On a robot's runner arm, the lift drive has its idlers directly in line with the carriage web that must hold it. The web is therefore cut away for 150 mm, and a plate has to bridge the opening.

With x from the web's middle and z from the pulley's axis, the web is 12 mm thick. It has M6 threads at z ±96 and 6 mm dowels at z ±83. The reducer's axis is at x 35: flange 60 mm, pilot 50 mm, four M5 on a 70 mm circle. Idler pins sit at x 4.8, z ±46.5, with spigots 15 mm in diameter and 11.5 mm long. An upright belt at x -21 pulls with up to 675 N. We build 150 a year.

Fixings are possible only above and below the opening, so the plate is tall: 208 mm, with one M6 and one dowel at each end. The long dowel pitch helps. The belt's offset of 21 mm gives 675 x 0.021 = 14 N m, which is only 85 N across dowels 166 mm apart.

The ends are 17 mm wide, enough to cover the web's edge. From there the outline widens toward the reducer and ends 30 mm past its axis, level with the flange. The taper leaves out metal that would carry little.

It is milled from 6061, 12 mm thick, so the 11.5 mm idler spigots stop short of the far face and can be drawn tight. All three drive seats are bored in one set-up.

The model, in build123d:

```python
"""Sub lift plate. Here z = 0 lies 8 above the pulley's axis, and the web's edge is at y = -164.5; the motor's side looks to -y."""

import math
from dataclasses import dataclass, replace
from functools import cache
from build123d import *

WEB_END = -164.5
LIFT_PULLEY_Z = -8
SUB_BELT_X = -21
CLEVIS_W = 20
WRIST_PIN = 10
LINK_PIN = 6
BELT_PITCH = 10
BELT_BODY = 2
PULLEY_TEETH = 16
PULLEY_R = PULLEY_TEETH * BELT_PITCH / (2 * math.pi)
PULL_LIMIT = 1020  # N; the amplifier's limit, which this drive's peak of 675 does not reach
DRIVE_PLATE_T = 12
IDLER_D = 50
IDLER_BITE = 0.2
BEARING_BORE = 15
CLEARANCE = {3: 3.4, 4: 4.5, 5: 5.5, 6: 6.6, 8: 9}
COUNTERBORE = {3: 6.5, 4: 8, 5: 10, 6: 11, 8: 15}
LEAD_IN = 0.5
DOWEL_UNDER = 0.02
DOWEL_PLAY = 0.05


@dataclass(frozen=True)
class Frame:
    """The standard face of a servo motor and its reducer."""

    flange: int
    pilot: int
    circle: int
    screw: int
    shaft: int
    shaft_l: int


FRAME_60 = Frame(60, 50, 70, 5, 14, 30)


@dataclass(frozen=True)
class Drive:
    """Servo motor, planetary reducer, pulley and two idlers. Its datum is on the belt's side of its plate: z toward the motor, y toward the belt.
    The belt lies offset from the pulley, the idlers span to each side; their wrap takes up whole pitches of belt, within 1 mm."""

    name: str
    frame: Frame
    watts: int
    brake: bool
    ratio: int
    offset: int
    span: float
    motor_l: int
    reducer_l: int
    motor_grams: int
    reducer_grams: int
    turn: int = 0

    @property
    def idlers(self):
        return [(x, self.offset - (IDLER_D + BELT_BODY) / 2 + IDLER_BITE) for x in (-self.span, self.span)]

    @property
    def newtons(self):
        """Rated belt pull at 3000 rpm, through a reducer that passes 90 per cent."""
        return round(self.watts / (100 * math.pi) * self.ratio * 0.9 / PULLEY_R * 1000)

    @property
    def peak(self):
        """Three times that, or the amplifier's limit."""
        return min(3 * self.newtons, PULL_LIMIT)

    def speed(self, rpm):
        return round(rpm / 60 / self.ratio * PULLEY_TEETH * BELT_PITCH)


SUB_DRIVE = Drive("Sub lift", FRAME_60, 400, True, 5, 56, 46.5, 165, 62, 1700, 900, -90)  # its brake of 1.3 N m holds 250 N, against 90
X, Y, Z = Vector(1, 0, 0), Vector(0, 1, 0), Vector(0, 0, 1)
HANGING = (Align.CENTER, Align.CENTER, Align.MAX)
CUT = Mode.SUBTRACT


def facing(at, z, x=None):
    """A place at a point, with its z along a direction."""
    return Plane(origin=at, x_dir=x or (Y if abs(z.X) > 0.9 else X), z_dir=z).location


SUB_DRIVE_AT = facing((SUB_BELT_X + SUB_DRIVE.offset, WEB_END, LIFT_PULLEY_Z), -Y, Z)


def barrel(d, z0, z1, mode=Mode.ADD):
    """A cylinder about z, between two heights."""
    with Locations((0, 0, (z0 + z1) / 2)):
        Cylinder(d / 2, abs(z1 - z0), mode=mode)


def outline(corners):
    """A sketch through corners (u, v), or (u, v, radius) where they are rounded."""
    if sum(a[0] * b[1] - a[1] * b[0] for a, b in zip(corners, [*corners[1:], corners[0]])) < 0:
        corners = corners[::-1]
    with BuildSketch() as sketch:
        Polygon(*[c[:2] for c in corners], align=None)
        for c in corners:
            if len(c) > 2 and c[2]:
                fillet(sketch.vertices().sort_by_distance((c[0], c[1], 0))[0], c[2])
    return sketch.sketch


def across(axis, at):
    """The sketch plane across an axis: (y, z) across x, (x, z) across y, (x, y) across z."""
    return {"x": Plane.YZ.offset(at), "y": Plane.XZ.offset(-at), "z": Plane.XY.offset(at)}[axis]


def prism(axis, start, end, shape, mode=Mode.ADD):
    """Extrudes a sketch, or an outline's corners, along an axis."""
    sketch = outline(shape) if isinstance(shape, list) else shape
    extrude(across(axis, min(start, end)) * sketch, amount=abs(end - start), dir={"x": X, "y": Y, "z": Z}[axis], mode=mode)


def turned(profile, mode=Mode.ADD):
    """Revolves corners (radius, z) about z."""
    revolve(Plane.XZ * outline(profile), Axis.Z, mode=mode)


def on_face(way, level, points):
    """Places on the face that looks that way; the points are as for a sketch across that axis."""
    axis = "xyz"[[abs(v) for v in way].index(1)]
    return [facing(across(axis, level).from_local_coords(p), way) for p in points]


def grid(us, vs):
    return [(u, v) for u in us for v in vs]


def pair(middle, pitch):
    return (middle - pitch / 2, middle + pitch / 2)


@dataclass(frozen=True)
class Screws:
    """Screws of one size. Each place is under a head, z outward; grip is the length that they clamp."""

    m: int
    length: int
    grip: float
    places: list
    button: bool = False
    jack: bool = False

    @property
    def names(self):
        """The piece's name, and what it is sold as."""
        kind = ("Button screw", "ISO7380") if self.button else ("Jack screw", "ISO4017") if self.jack else ("Screw", "ISO4762")
        return [f"{word} M{self.m}x{self.length}" for word in kind]

    def at(self, *datums):
        return replace(self, places=[d * p for d in datums for p in self.places])

    def seen_from(self, datum):
        return self.at(datum.inverse())


def clearance_holes(screws, sink=0):
    """Through what the screws clamp; counterbored, if the heads are sunk."""
    with Locations(*screws.places):
        barrel(CLEARANCE[screws.m], -screws.grip, 0, CUT)
        if sink:
            barrel(COUNTERBORE[screws.m], 0, sink, CUT)


def seat(places, d, depth):
    """A reamed or bored hole with a lead-in."""
    with Locations(*places):
        barrel(d, -depth, 0, CUT)
        Cone(d / 2, d / 2 + LEAD_IN, LEAD_IN, align=HANGING, mode=CUT)


DOWELS = {"Bracket dowel": (6, 30), "Plate dowel": (6, 20), "Anchor dowel": (6, 12), "Beam dowel": (8, 20), "Wrist pin": (WRIST_PIN, 60), "Crank pin": (LINK_PIN, 36), "Clevis pin": (LINK_PIN, CLEVIS_W)}


@dataclass(frozen=True)
class Dowels:
    """Dowels of one size. Each place is on the joint's face, z out of the piece that they are pressed deep into."""

    name: str
    deep: float
    places: list

    def at(self, *datums):
        return Dowels(self.name, self.deep, [d * p for d in datums for p in self.places])


@cache
def blind_seat(d, depth):
    """What reamer and drill take out."""
    r, core = d / 2, round(d - 0.2, 1) / 2
    with BuildPart() as hole:
        turned([(0, 0), (r + LEAD_IN, 0), (r, -LEAD_IN), (r, -depth), (core, -depth), (core, -depth - 1), (0, -depth - 1 - core * math.tan(math.radians(20)))])
    return hole.part


def dowel_holes(dowels, through=0, slip=False):
    """In the piece that they are pressed into, or in the one that slips on: through a wall, or blind."""
    d, length = DOWELS[dowels.name]
    places, d, depth = ([p * Rot(180, 0, 0) for p in dowels.places], d + DOWEL_PLAY, length - dowels.deep) if slip else (dowels.places, d - DOWEL_UNDER, dowels.deep)
    if through:
        seat(places, d, through)
    else:
        with Locations(*places):
            add(blind_seat(d, depth + 0.5), mode=CUT)


def corner_holes(frame):
    return grid(*[pair(0, frame.circle / math.sqrt(2))] * 2)


def reducer_screws(drive):
    return Screws(drive.frame.screw, 20, DRIVE_PLATE_T, on_face(-Z, 0, corner_holes(drive.frame)), button=True)


def drive_holes(drive, at):
    """In the plate that carries a drive: the reducer's pilot and screws, and the idler pins."""
    seat([at * Pos(0, 0, DRIVE_PLATE_T)], drive.frame.pilot, DRIVE_PLATE_T)
    clearance_holes(reducer_screws(drive).at(at))
    seat([at * p for p in on_face(-Z, 0, drive.idlers)], BEARING_BORE, DRIVE_PLATE_T)


LIFT_PLATE_FRONT = WEB_END - DRIVE_PLATE_T
SUB_PLATE_SCREWS = Screws(6, 25, DRIVE_PLATE_T, on_face(-Y, LIFT_PLATE_FRONT, grid([0], pair(LIFT_PULLEY_Z, 192))))
LIFT_PLATE_DOWELS = {side: Dowels("Plate dowel", 10, on_face(-Y, WEB_END, grid([0], heights))) for side, heights in ((-1, (-28, 14)), (1, pair(LIFT_PULLEY_Z, 166)))}

half = [(-8, 104, 4), (9, 104, 4), (24, 36, 12), (SUB_DRIVE_AT.position.X + 30, 32, 3)]
with BuildPart() as plate:
    prism("y", LIFT_PLATE_FRONT, WEB_END, [(x, LIFT_PULLEY_Z + z, r) for x, z, r in half] + [(x, LIFT_PULLEY_Z - z, r) for x, z, r in half[::-1]])
    drive_holes(SUB_DRIVE, SUB_DRIVE_AT)
    clearance_holes(SUB_PLATE_SCREWS)
    dowel_holes(LIFT_PLATE_DOWELS[1], through=DRIVE_PLATE_T, slip=True)

result = plate.part
```
